If a robot arm's control fails, this part has to end its swing. The arm turns at 180°/s and brings 420 J to a cast dog, which travels 175 mm from the swivel axis. The part stands upright in the fixed base, in a bore 20 mm wide and 70 mm deep, whose floor is 22 mm thick and has a 9 mm hole through it from below. The dog's lower edge passes 48 mm above the bore's mouth, and a sheet guard passes 74 mm above it. After a hit the part is renewed on site from outside, without lifting the arm. It stands in coolant mist. New arms take 300 a year.

A rigid stop would pass the whole blow to the castings, so this pin is meant to bend. It is a plain bar of quenched and tempered 42CrMo4, 19.9 mm in diameter. At a yield stress of 750 MPa its plastic moment is 750 × 19.9³ / 6 = 985 N m, so 420 J bend it by 0.43 rad, about 25°. The dog then pushes with 985 / 0.048 = 20.5 kN, which presses the bore's edge with about 120 MPa.

The pin isn't hardened any further, since it must bend and not snap. At 140 mm long it stands 70 mm proud: 22 mm of overlap with the dog, and 4 mm under the guard.

An M8 thread, 16 mm deep in the lower end, takes a screw through the floor. It ends well below the bore's mouth, where the pin bends, so that section stays solid. Both ends have 1 mm chamfers. The bar is turned, tapped and blackened.

The part in FreeCAD (millimetres):

```python
"""Stop pin."""

import math
import FreeCAD as App
import Part
from FreeCAD import Vector

PITCH = 1.25  # ISO metric coarse
RUN_OUT, DRILL_POINT = 3, math.tan(math.radians(20))
STOP_D = 20
STOP_PLAY = 0.1
STOP_LONG = 140
STOP_EDGE = 1
TAP_D, TAP_DEPTH = 8, 16

# Pin with both ends chamfered
pin = Part.makeCylinder((STOP_D - STOP_PLAY) / 2, STOP_LONG)
rims = [e for e in pin.Edges if isinstance(e.Curve, Part.Circle)]
pin = pin.makeChamfer(STOP_EDGE, rims)

# Blind tapped hole from the lower end, with its core drilled deeper
core = (TAP_D - PITCH) / 2
run_out = RUN_OUT * PITCH
thread = Part.makeCylinder(TAP_D / 2, TAP_DEPTH)
drill = Part.makeCylinder(core, run_out, Vector(0, 0, TAP_DEPTH))
point = Part.makeCone(core, 0, core * DRILL_POINT, Vector(0, 0, TAP_DEPTH + run_out))
STOP_TAP = thread.multiFuse([drill, point])

result = pin.cut(STOP_TAP).removeSplitter()
Part.show(result)
```
